An indoor robot looks for stair edges with four infrared sensors in its front rim. This part holds one sensor and lets its light through to the floor, while keeping dust out; 80,000 a year. Heights are from the floor, x along the rim from the sensor's middle, in mm.

- Sits in a slot of 22.2 × 8.5, corners 1, in a flange from 22.3 to 24.8. It is put in from above.
- Board, 24 × 9 × 1.6, top at 33.6, held down from above at 33.65. Emitter and receiver look straight down at x ±7.
- A black insert under the board, also 24 × 9, has round spigots 5.4 across at x ±7, down to 24.8, and between them a fin of 1.7 × 8.4 that reaches down to 19.8.
- The two beams must cross at the floor.
- No light may pass from emitter to receiver inside the part.

Tilting emitter and receiver would need a bent board or two boards. I leave them upright and bend the light instead, with a clear polycarbonate moulding that is housing and prism in one.

The cup is 26.8 × 11.8 outside, with walls of 1.2, and rests on the flange. Two noses, 8 square, go down through the slot to 20.3. Inside each nose the floor slopes at 29°, 1.2 thick at its outer edge and about 4.3 at its inner. Such a wedge turns the beam some 17.5° inward. From 7 off the middle it needs 7 / tan 17.5° = 22 mm to cross, which is about the height of the noses above the floor.

Clear plastic would lead light straight from one nose to the other, so the floor between them has a slot of 1.9 × 8.6 for the black fin. The plastic past the slot's ends still joins them; what light it carries is to be tested. The rim ends at 33.6, level with the board.

The model, in OpenSCAD:

```openscad
// Cliff housing. A clear cup with two noses. Each ends in a wedge, thick end inward, so that the two beams cross at the floor

$fn = 96;
eps = 0.01;

SIDES = [1, -1];  // left, right
WALL = 2.5;
DRAFT = 1;
PLAY = 0.2;  // between mouldings that move on each other
FLANGE_Z = 22.3;
FLANGE_TOP = FLANGE_Z + WALL;
BOARD_T = 1.6;
IR_L = 24;
IR_W = 9;
IR_PAIR = 7;
CLIFF_WALL = 1.2;
CLIFF_NOSE = 8;
CLIFF_TIP_Z = 20.3;
CLIFF_BOARD_Z = 32;
CLIFF_WEDGE = 29;  // a wedge of 29 degrees in PC turns a beam by 17.5
CLIFF_FIN = [1.7, 8.4];

top = CLIFF_BOARD_Z + BOARD_T;
step = FLANGE_TOP + CLIFF_WALL;
pocket = CLIFF_NOSE - 2 * CLIFF_WALL;

module oblong(length, width, radius = 0) {
    if (radius > 0)
        offset(r = radius)
            square([length - 2 * radius, width - 2 * radius], center = true);
    else
        square([length, width], center = true);
}

// The outline at its full size at z0, drafted inward down to z1.
// It goes on above z0 by over.
module prism(z0, z1, over = 0) {
    hull() {
        translate([0, 0, z0 + over - eps])
            linear_extrude(eps) children();
        translate([0, 0, z1])
            linear_extrude(eps)
                offset(delta = -(z0 - z1) * tan(DRAFT)) children();
    }
}

// The inside of a nose, down to the sloping face of its wedge.
module hollow() {
    difference() {
        translate([IR_PAIR, 0, 0])
            prism(step, CLIFF_TIP_Z, eps) oblong(pocket, pocket);
        translate([IR_PAIR + pocket / 2, 0, CLIFF_TIP_Z + CLIFF_WALL])
            rotate([0, CLIFF_WEDGE, 0])
                translate([-2 * pocket, -pocket, -2 * pocket])
                    cube([4 * pocket, 2 * pocket, 2 * pocket]);
    }
}

module housing() {
    difference() {
        union() {
            prism(top, FLANGE_TOP)
                oblong(IR_L + 2 * CLIFF_WALL + 0.4, IR_W + 2 * CLIFF_WALL + 0.4, 1);
            for (end = SIDES)
                translate([end * IR_PAIR, 0, 0])
                    prism(FLANGE_TOP, CLIFF_TIP_Z, eps)
                        oblong(CLIFF_NOSE, CLIFF_NOSE, 1);
        }
        prism(top, step, eps) oblong(IR_L + 0.4, IR_W + 0.4);
        for (turn = [0, 180])
            rotate([0, 0, turn]) hollow();
        translate([0, 0, FLANGE_TOP - eps])
            linear_extrude(step - FLANGE_TOP + 2 * eps)
                oblong(CLIFF_FIN[0] + PLAY, CLIFF_FIN[1] + PLAY);
    }
}

housing();
```
